At the front of a drone's battery bay, something must stop the pack and carry its socket. Heights count from the tray's top, x from the middle.

- The 5 kg pack meets it with a boss, 46 x 24 mm, centred at 34 mm height. At 3 g that is 147 N.
- The socket sits on the far side. Its nose, 34 x 12 mm, reaches through at 34 mm height and must float 1.5 mm each way. It hangs on two rubber grommets at x = ±30 mm, made for 8 mm holes in a 2 mm panel.
- The tray, 2.5 mm thick, has two M3 holes at x = ±24 mm, 16 mm in front of the face that the boss meets.
- A deck lies 86 to 88.5 mm above the tray. It has two slots, 17.4 x 2.2 mm, at x = ±34.5 mm, in line with the stop. It is lowered or raised onto whatever stands there.
- Needed: 100 a year.

The grommets ask for a 2 mm panel, and the tray for a foot, so this is one bent sheet. I cut it by laser from 5052-H32, which bends without cracking, and fold it once.

It is 84 mm wide with a 24 mm foot. Standing on the foot alone, it would put 147 x 0.034 = 5.0 N m into two screws in a thin tray. Two prongs, 15 mm wide, therefore rise 89.5 mm and stand in the deck's slots. With the top held, the moment at the foot falls to about half. The prongs need no screws.

Between them the plate ends at 52 mm, with 8 mm radii. The opening for the nose is 37 x 15 mm, which gives 1.5 mm of float all round and still leaves a rim for the boss to bear on. Two 8 mm holes take the grommets.

The model, in CadQuery:

```python
"""Battery stop."""

import cadquery as cq

ARM_Z = 535  # arm axes above the floor
CLEAR = {2.2: 2.5, 2.5: 2.9, 2.9: 3.4, 3: 3.4, 4: 4.5}
PLATE_T = 2.5
DECK_GAP = 44
LOWER_TOP = ARM_Z - DECK_GAP / 2
FLOOR_Z = 401
FLOOR_TOP = FLOOR_Z + PLATE_T
SADDLE = (14, 34, 18.5)
TRAY_Z = FLOOR_TOP + SADDLE[2]
TRAY_TOP = TRAY_Z + PLATE_T
STOP_T = 2
STOP_W = 84
STOP_H = 52
STOP_FOOT = 24
PRONG_W, PRONG_R, PRONG_H = 15, 8, LOWER_TOP + 1 - TRAY_TOP  # two prongs of the stop stand in the lower deck
STOP_SCREWS, BLADE_SOCKET_Z, BLADE_NOSE, BLADE_SOCKET_SPAN = [(-24, -16), (24, -16)], 34, (34, 12), 60
BLADE_FLOAT = 1.5
MOUNT = (8, STOP_T, 5, 11, 1.8)


def make_battery_stop():
    bend = 2 * STOP_T
    stop = (
        cq.Workplane("YZ")
        .moveTo(-STOP_FOOT, 0)
        .lineTo(-bend, 0)
        .tangentArcPoint((0, bend), relative=False)
        .lineTo(0, PRONG_H)
        .lineTo(-STOP_T, PRONG_H)
        .lineTo(-STOP_T, bend)
        .tangentArcPoint((-bend, STOP_T), relative=False)
        .lineTo(-STOP_FOOT, STOP_T)
        .close()
        .extrude(STOP_W / 2, both=True)
    )
    screws = cq.Workplane("XY").pushPoints(STOP_SCREWS).circle(CLEAR[3] / 2).extrude(STOP_T)
    gap = (
        cq.Workplane("XZ", origin=(0, 0, STOP_H + PRONG_H / 2))
        .rect(STOP_W - 2 * PRONG_W, PRONG_H)
        .extrude(STOP_T)
        .edges("|Y")
        .fillet(PRONG_R)
    )
    socket = cq.Workplane("XZ", origin=(0, 0, BLADE_SOCKET_Z))
    nose = (
        socket.rect(BLADE_NOSE[0] + 2 * BLADE_FLOAT, BLADE_NOSE[1] + 2 * BLADE_FLOAT)
        .extrude(STOP_T)
        .edges("|Y")
        .fillet(2)
    )
    mounts = (
        socket.pushPoints([(-BLADE_SOCKET_SPAN / 2, 0), (BLADE_SOCKET_SPAN / 2, 0)])
        .circle(MOUNT[0] / 2)
        .extrude(STOP_T)
    )
    return stop.cut(screws).cut(gap).cut(nose).cut(mounts)


result = make_battery_stop()
```
